A bench rack of 25 sterile pipette tips needs a cover that keeps the tips in their holes and lets users count them while it is shut.

Sizes are from the top of the rack's rim, about its centre:
- Rim: 155 x 124 mm outside at its top, 1.5 mm thick, its outer faces sloping out 1° downward.
- Ledge outside the rim: 159 x 128 mm, from 8 to 10 mm down. The cover goes round it but leaves its underside free for a thumb.
- Tip collars: tops 18 mm up, within 127.2 x 108 mm. A tip may rise 4 mm at most.

It goes on and off by hand, without careful aim, and stays put when the rack is carried. Below it a full rack weighs 3 N and must not come up with it. At most 180 x 150 mm outside. It meets 70% ethanol, radiation and 121 °C steam, which must get in. 100,000 a year, at low cost.

Seeing the tips and surviving steam together point to a clarified medical PP, injection moulded in a polished tool with a central gate. It must be a radiation-stable grade, as ordinary PP turns brittle when irradiated. The cover is a plain tray, 163 x 132 x 30 mm, with 1.2 mm walls and a 1.5 mm top.

Two ribs on each wall, 0.9 mm thick to limit sink, do the locating. Their shoulders stand on the rim and put the ceiling 19 mm above it, 1 mm over the collars. The shoulders reach inward past the rim, so they still land on it off centre.

Below the shoulder each rib becomes a 30° wedge outside the rim, which centres the cover from about 3 mm aside. The edge then passes the ledge with 0.8 mm clearance and stops 0.5 mm above its underside.

Wedges on the long walls are 0.15 mm tight a side and spring the thin walls, for an estimated 2 N of grip, under the 3 N limit. Those on the short walls clear by 0.2 mm. Grip will relax with age and needs testing.

The part in build123d (millimetres):

```python
"""Lid, its open edge at z = 0; the top of the rack's rim is then at z = 9.5."""

from math import radians, tan
from build123d import *

DRAFT, RIB_DRAFT = 1, 0.5
INNER_R = 0.5
PIP_D, PIP_H = 3, 0.2  # gate mark on the lid
BASE_L = 155
BASE_W = 124
FLANGE_OUT = 2
LID_H, LID_TOP, LID_WALL, LID_PLAY = 30, 1.5, 1.2, 0.8
LID_CORNER_R, LID_EDGE_R = 2.8, 1.2
LID_LEAD = 0.6  # chamfer inside the edge
LID_OUT = FLANGE_OUT + LID_PLAY + LID_WALL
LID_L, LID_W = BASE_L + 2 * LID_OUT, BASE_W + 2 * LID_OUT
STOP_T, STOP_REACH, STOP_INSET, STOP_Z = 0.9, 8, 14.5, 9.5  # ribs that stand on the rack's rim, also when the lid comes down off centre
GUIDE_LAND, GUIDE_H, GUIDE_ANGLE = 2, 5.5, 30  # each rib runs out as a low wedge that centres the lid on the rim
GUIDE_PLAY, GUIDE_GRIP = 0.2, 0.15  # the short walls' wedges clear the rim, the long walls' grip it
UP = (Align.CENTER, Align.CENTER, Align.MIN)


def drafted(grow, corner, z, height, end_r=0):
    """The outline of the rack's rim, grown all round, drawn up or down from z with draft and rounded at its end."""
    with BuildPart(mode=Mode.PRIVATE) as block:
        with BuildSketch(Plane.XY.offset(z)):
            RectangleRounded(BASE_L + 2 * grow, BASE_W + 2 * grow, corner)
        extrude(amount=height, taper=DRAFT)
        if end_r:
            fillet(block.edges().group_by(Axis.Z)[-1 if height > 0 else 0], end_r)
    return block.part


def lid_ribs():
    """Two ribs on each wall, notched for the rack's rim: a shoulder stands on it, a wedge goes down outside it."""
    ceiling, rib = LID_H - LID_TOP, STOP_REACH - LID_WALL / 2
    with BuildPart(mode=Mode.PRIVATE) as ribs:
        with BuildSketch(Plane.XY.offset(ceiling)):
            with GridLocations(LID_L - 2 * STOP_INSET, LID_W - LID_WALL - rib, 2, 2):
                Rectangle(STOP_T, rib)
            with GridLocations(LID_L - LID_WALL - rib, LID_W - 2 * STOP_INSET, 2, 2):
                Rectangle(rib, STOP_T)
        extrude(amount=STOP_Z - GUIDE_LAND - GUIDE_H - ceiling, taper=RIB_DRAFT)
        land, flare = GUIDE_LAND * tan(radians(DRAFT)), GUIDE_H * tan(radians(GUIDE_ANGLE))
        for depth, spread in ((0, 0), (GUIDE_LAND, land), (GUIDE_LAND + GUIDE_H, flare)):
            with BuildSketch(Plane.XY.offset(STOP_Z - depth)):
                Rectangle(BASE_L + 2 * (spread + GUIDE_PLAY), BASE_W + 2 * (spread - GUIDE_GRIP))
        loft(ruled=True, mode=Mode.SUBTRACT)
    return ribs.part


with BuildPart() as lid:
    add(drafted(LID_OUT, LID_CORNER_R, 0, LID_H, LID_EDGE_R))
    add(drafted(LID_OUT - LID_WALL, LID_CORNER_R - LID_WALL, 0, LID_H - LID_TOP, INNER_R), mode=Mode.SUBTRACT)
    chamfer(lid.faces().sort_by(Axis.Z)[0].inner_wires()[0].edges(), LID_LEAD)
    add(lid_ribs())
    with Locations((0, 0, LID_H)):
        Cylinder(PIP_D / 2, PIP_H, align=UP)

result = lid.part
```
